- A sliding seal around a piston in dry helium, at the piston's room-temperature end. It makes the gas go through the piston instead of past it.
- Cylinder: 70 mm bore, honed steel.
- Groove in the piston: 62.6 mm root diameter, 4.2 mm high, with shoulders of 69.6 mm below and 69.2 mm above. The upper shoulder comes off for fitting.
- A rubber ring of 2.5 mm cord lies on the groove's root and pushes the seal outward.
- The seal is pushed down over the rubber ring, then the piston enters the cylinder downward.
- 24 mm stroke, 72 cycles a minute, no lubricant, 12,000 hours.
- 300 a year.

In 12,000 hours the seal slides 0.048 m × 72 × 60 × 12,000 = 2,490 km without oil. PTFE filled with carbon and graphite runs dry and wears far more slowly than plain PTFE.

Since one shoulder comes off, the ring can be whole, with no slit to leak. I turn it from tube, 70 mm outside and 67 mm inside. The 1.5 mm wall is thin enough for the rubber to press outward as the face wears. Between groove and seal the 2.5 mm cord has 2.2 mm, so it is squeezed by 12%: enough to load the seal with little drag.

At 4 mm wide, the ring has 0.2 mm of play in its groove and can move outward freely.

Its lower edge leads twice, so both corners there are eased by 0.4 mm: the inner one at 30° to ride over the rubber, the outer one to enter the bore.

CAD program (build123d, mm):

```python
"""First seal."""

from math import radians, tan
from build123d import *

LEAD_ANGLE = 30
BORE_1 = 70
SEAL_W = 4
SEAL_T = 1.5
SEAL_LEAD = 0.4


def disc(d, z0, z1, mode=Mode.ADD):
    with Locations((0, 0, (z0 + z1) / 2)):
        Cylinder(d / 2, abs(z1 - z0), mode=mode)


def bore(d, z0, z1, at=((0, 0),)):
    with Locations(*at):
        disc(d, z0, z1, Mode.SUBTRACT)


def bevel(part, size, *rims):
    """Chamfers the round edges given as (diameter, z)."""
    chamfer([e for e in part.edges().filter_by(GeomType.CIRCLE) for d, z in rims
             if abs(e.radius - d / 2) + (e.arc_center - Vector(0, 0, z)).length < 0.001], size)


def turned(*points, mode=Mode.ADD):
    """Revolves a half section of (diameter, z) points."""
    with BuildSketch(Plane.XZ, mode=Mode.PRIVATE) as half:
        Polygon(*[(d / 2, z) for d, z in points], align=None)
    add(revolve(half.sketch, Axis.Z, mode=Mode.PRIVATE), mode=mode)


def lead_in(d, z, size=1, way=-1, angle=LEAD_ANGLE):
    root = z + way * size / tan(radians(angle))
    turned((0, z), (0, root), (d, root), (d + 2 * size, z), mode=Mode.SUBTRACT)


def make_tube(outside, inside, length):
    with BuildPart() as p:
        disc(outside, 0, length)
        if inside:
            bore(inside, 0, length)
    return p.part


with BuildPart() as p:
    add(make_tube(BORE_1, BORE_1 - 2 * SEAL_T, SEAL_W))
    bevel(p, SEAL_LEAD, (BORE_1, 0))
    lead_in(BORE_1 - 2 * SEAL_T, 0, SEAL_LEAD, way=1)

result = p.part
```
